At the far end of a polished stainless rail, a pair of cheeks holds two 40 mm rope sheaves on an M8 bolt, and this part is one cheek. From the bolt axis, the flat face of the rail's end bar lies 21 mm to one side, and the bar covers 22 to 72 mm along the rail, away from the carriage. Ropes of 2 mm come from the carriage, go round the far side of the sheaves and return, pulling each cheek back with 440 N; if they go slack they must not leave their grooves. The site is wet and dusty, and 600 cheeks are needed a year.

The cheek must reach from a bolt in free space to a bar that is set back and to the side, and also guard the rope.

It is laser cut from 3 mm 304, the metal of the rail it is welded to. A round eye of 11 mm radius surrounds the 8.5 mm bolt hole. From it an arm tapers from 22 mm to about 14 mm and ends aslant in a 30 mm foot, which lands 26 to 56 mm along the rail, inside the bar's width. At 440 N the arm sees roughly 60 MPa beside the foot, where it is about 14 mm wide.

A 4 mm hole for a spring pin lies 22.6 mm from the bolt, on the far side where the ropes wrap. The pin then passes 0.6 mm from the sheave rims, too close for a 2 mm rope to escape. The cheek is tumbled, welded and polished with the rail.

The part in FreeCAD (millimetres):

```python
"""Long end lug."""

import math
import FreeCAD as App
import Part
from FreeCAD import Vector

PLATE_T = 3
BOLT_HOLE = 8.5
LONG_END_LUG = (41, 21, 30)
ROPE_GUARD_R = 22.6  # a pin that keeps a slack rope in its groove
ROPE_GUARD_ANGLES = (-90, 15, 155)  # the pin's place round the bolt, in degrees, on three kinds of cheek; this one takes the second
CROSS_PIN_D = 4
Y = Vector(0, 1, 0)


def polar(radius, angle):
    return Vector(radius * math.cos(math.radians(angle)), radius * math.sin(math.radians(angle)), 0)


def lug(offset, rise, width, guard):
    """The cheek of a sheave block: an eye round the bolt, a finger for the guard pin (on this cheek it lies within the arm), and a foot that is welded to a tube."""
    eye = 11
    heel, toe = Vector(offset - width / 2, rise, 0), Vector(offset + width / 2, rise, 0)
    shoulders = [corner - Y * 4 for corner in (heel, toe)]
    touch = [polar(eye, math.degrees(math.atan2(p.y, p.x) + s * math.acos(eye / p.Length))) for p, s in zip(shoulders, (1, -1))]
    outline = Part.makePolygon([touch[1], shoulders[1], toe, heel, shoulders[0], touch[0]])
    arc = Part.Arc(touch[0], Vector(0, -eye, 0), touch[1]).toShape()
    cheek = Part.Face(Part.Wire(outline.Edges + [arc])).extrude(Vector(0, 0, PLATE_T))
    cheek = cheek.cut(Part.makeCylinder(CROSS_PIN_D / 2, PLATE_T, polar(ROPE_GUARD_R, guard)))
    cheek = cheek.cut(Part.makeCylinder(BOLT_HOLE / 2, PLATE_T))
    return cheek


result = lug(*LONG_END_LUG, ROPE_GUARD_ANGLES[1])
Part.show(result)
```
